- Housing of a wafer slit valve, filling the 60 mm between two vacuum chambers; way through at least 336×34 mm.
- Datum: slot's middle, y rearward, z up.
- Rear chamber: 336×50 mm port, 3.53 mm O-ring carried here, 10.2 mm locating hole and slot at x ±200.
- Front chamber: bare land 5 mm wide round 377×62 mm; within it a 6 mm liner, 3 mm pins at x ±178.
- M10 from both: x ±225, z 16.5, −29.5, −75.5.
- Gate, 418×22 mm, rises 44 mm to 2.3 mm under its seats: shoulder z −24.3; blade y −3.5 to 11, tip z 18.7, flanks 65°. Its 3 mm bead pushes 1.6 kN up, pressure 1.9 kN along ±y, borne by PEEK pads 0.6 mm proud of its front and rear.
- Bonnet below: plate 436×52 mm at z −74, M5 at x ±135, ±192, y ±21; 5 mm dowels at x ±150, y 21; head 203×59 mm from z −91.
- 1e-8 mbar, 120 °C.
- 400 a year, no casting dies.

Castings can leak, and no dies are allowed, so the body is milled from 6061-T6 plate. In stainless steel its 1.9 dm³ would weigh 15 kg.

Both seats face down: a ledge at z −22 and an arch up to z 21. One straight push then squeezes the 3 mm bead by 0.7 mm all round. The arch is a trough 16.5 mm wide with 8 mm side radii, so a 16 mm ball mill can cut it from below.

The slot is 38 mm high. The 50 mm port stops 10 mm deep and funnels into it, because its lower edge at z −25 would otherwise cut the ledge away.

The gate's pocket is 24 mm wide, on each side 1 mm clear of the gate and 0.4 mm clear of its pads. The rear O-ring sits in a dovetail 2.6 mm deep, whose 3 mm mouth keeps the cord in.

The bonnet's recess leaves walls of 3.5 mm. The 59 mm head can't enter it, so a 251×17 mm notch runs from front to rear.

The model, in CadQuery:

```python
"""Body."""

from math import radians, tan
import cadquery as cq

BODY_W, BODY_H, BODY_TOP, EDGE_R = 468, 148, 40.5, 2
BODY_T = 60
BODY_LOW = BODY_TOP - BODY_H
SLOT = (336, 38, 7)  # length, height, corner radius: the clear opening, lower than the standard's 50
MOUTH, LAND = (377, 62, 19), (387, 72, 24)  # recess of the port liner, and the sunk seal land round it
MOUTH_DEEP, LAND_DEEP = 7, 0.2
LINER_Y = MOUTH_DEEP - BODY_T / 2
LINER_PINS, LINER_PIN, LINER_PIN_IN = [(-178, 0), (178, 0)], (3, 10), 4  # the second grips in a slot
NOTCH_W, NOTCH_H = 251, 17
MOUNT_X, MOUNT_Z, MOUNT_PITCH, MOUNT_SINK = 225, 16.5, 46, 11.5
MOUNTS = [(s * MOUNT_X, MOUNT_Z - k * MOUNT_PITCH) for s in (-1, 1) for k in range(3)]
MOUNT_DEEP = 20  # M10, in both faces
PORT, PORT_DEEP = (336, 50, 3), 10  # the rear face meets a chamber's slit 300 to SEMI E21.1
FUNNEL, FUNNEL_DEEP = (332, 48, 5.5), 5  # leads from there into the lower slot
LOCATORS, LOCATOR_D, LOCATOR_DEEP = [(-200, 0), (200, 0)], 10.2, 10  # SEMI E21.1: a hole and a slot
GROWTH = 2  # each locating slot is so much longer than wide
DOVETAIL = (351, 61, 13.5)  # centre line of the rear O-ring
DOVETAIL_W = 6
DOVETAIL_DEEP = 2.6
DOVETAIL_ANGLE = 60
ENTRY_D = 6.5
RUN_X = 198
POCKET_W, SEAT_W, SEAT_FILLET = 24, 16.5, 8  # the arch is a trough, cut along the seal line by a ball mill of 16
SEAT_Y = (POCKET_W - SEAT_W) / 2
LEDGE_Z, ARCH_Z, ARCH_X, ARCH_ANGLE, ARCH_R, FOOT_R = -22, 21, 174, 65, 12, 5  # seat under and over the slot
GATE_LOW = -35
BONNET, BONNET_Z, BONNET_PLAY = (436, 52, 20), -74, 0.5
BONNET_SCREWS = [(s * x, y) for s in (-1, 1) for x in (135, 192) for y in (-21, 21)]  # M5
BONNET_TAP = 11
DOWEL = (5, 20)
DOWEL_IN = 9
PRESS = 0.02
BONNET_DOWELS = [(-150, 21), (150, 21)]  # both at the rear, so that the gate can't go in reversed


def grown(outline, by):
    return outline[0] + 2 * by, outline[1] + 2 * by, outline[2] + by


def rounded(length, height, radius):
    return cq.Sketch().rect(length, height).vertices().fillet(radius)


def on_y(y):
    return cq.Workplane("XZ", origin=(0, y, 0))


def on_z(z):
    return cq.Workplane("XY", origin=(0, 0, z))


LINER_HOLE_L = LINER_PIN[1] - LINER_PIN_IN + 0.5

foot_x = ARCH_X + (ARCH_Z - LEDGE_Z) / tan(radians(ARCH_ANGLE))
right = [(ARCH_X, ARCH_Z), (foot_x, LEDGE_Z), (RUN_X, LEDGE_Z), (RUN_X, GATE_LOW)]
seat = (
    on_y(SEAT_Y)
    .polyline([(-x, z) for x, z in reversed(right)] + right)
    .close()
    .extrude(SEAT_W / 2, both=True)
)
seat = (
    seat.edges("|Y")
    .filter(lambda e: abs(e.Center().z - LEDGE_Z) < 0.01 and abs(e.Center().x) < RUN_X - 1)
    .fillet(FOOT_R)
)
seat = seat.edges("|Y and >Z").fillet(ARCH_R)
seat = seat.faces("|Y").edges().filter(lambda e: e.Center().z > LEDGE_Z - 1).fillet(SEAT_FILLET)

body = (
    on_z(BODY_TOP - BODY_H / 2)
    .box(BODY_W, BODY_T, BODY_H)
    .edges("|Y")
    .fillet(EDGE_R)
    .cut(on_z(BODY_LOW).box(NOTCH_W, BODY_T, 2 * NOTCH_H))
    .cut(on_y(BODY_T / 2).placeSketch(rounded(*SLOT)).extrude(BODY_T))
)

# Front and rear ports
for outline, deep in ((LAND, LAND_DEEP), (MOUTH, MOUTH_DEEP)):
    body = body.cut(on_y(-BODY_T / 2).placeSketch(rounded(*outline)).extrude(-deep))
body = body.cut(on_y(LINER_Y).pushPoints(LINER_PINS).circle(LINER_PIN[0] / 2).extrude(-LINER_HOLE_L))
body = body.cut(on_y(BODY_T / 2).placeSketch(rounded(*PORT)).extrude(PORT_DEEP))
body = body.cut(on_y(BODY_T / 2 - PORT_DEEP).placeSketch(rounded(*FUNNEL)).extrude(FUNNEL_DEEP, taper=45))

# Dovetail groove; the cutter's entry hole also vents it
half_mouth = DOVETAIL_W / 2 - DOVETAIL_DEEP / tan(radians(DOVETAIL_ANGLE))
lean = 90 - DOVETAIL_ANGLE
island = on_y(BODY_T / 2).placeSketch(rounded(*grown(DOVETAIL, -half_mouth))).extrude(DOVETAIL_DEEP, taper=lean)
groove = (
    on_y(BODY_T / 2)
    .placeSketch(rounded(*grown(DOVETAIL, half_mouth)))
    .extrude(DOVETAIL_DEEP, taper=-lean)
    .cut(island)
)
body = body.cut(groove)
body = body.cut(on_y(BODY_T / 2).center(0, -DOVETAIL[1] / 2).circle(ENTRY_D / 2).extrude(DOVETAIL_DEEP))

body = body.cut(on_y(BODY_T / 2).pushPoints(LOCATORS[:1]).circle(LOCATOR_D / 2).extrude(LOCATOR_DEEP))
body = body.cut(
    on_y(BODY_T / 2).pushPoints(LOCATORS[1:]).slot2D(LOCATOR_D + GROWTH, LOCATOR_D).extrude(LOCATOR_DEEP)
)
body = (
    body.copyWorkplane(on_y(-BODY_T / 2))
    .pushPoints(MOUNTS)
    .cskHole(10, MOUNT_SINK, 90, MOUNT_DEEP)
    .copyWorkplane(cq.Workplane("ZX", origin=(0, BODY_T / 2, 0)))
    .pushPoints([(z, x) for x, z in MOUNTS])
    .cskHole(10, MOUNT_SINK, 90, MOUNT_DEEP)
)

# From below: bonnet recess, gate pocket and seat
body = body.cut(on_z(BODY_LOW).placeSketch(rounded(*grown(BONNET, BONNET_PLAY))).extrude(BONNET_Z - BODY_LOW))
body = body.cut(on_z(BONNET_Z).slot2D(2 * RUN_X + POCKET_W, POCKET_W).extrude(LEDGE_Z - BONNET_Z))
body = body.cut(seat)
body = body.cut(on_z(BONNET_Z).pushPoints(BONNET_SCREWS).circle(5 / 2).extrude(BONNET_TAP))
body = body.cut(on_z(BONNET_Z).pushPoints(BONNET_DOWELS).circle((DOWEL[0] - PRESS) / 2).extrude(DOWEL_IN + 1))

result = body
```
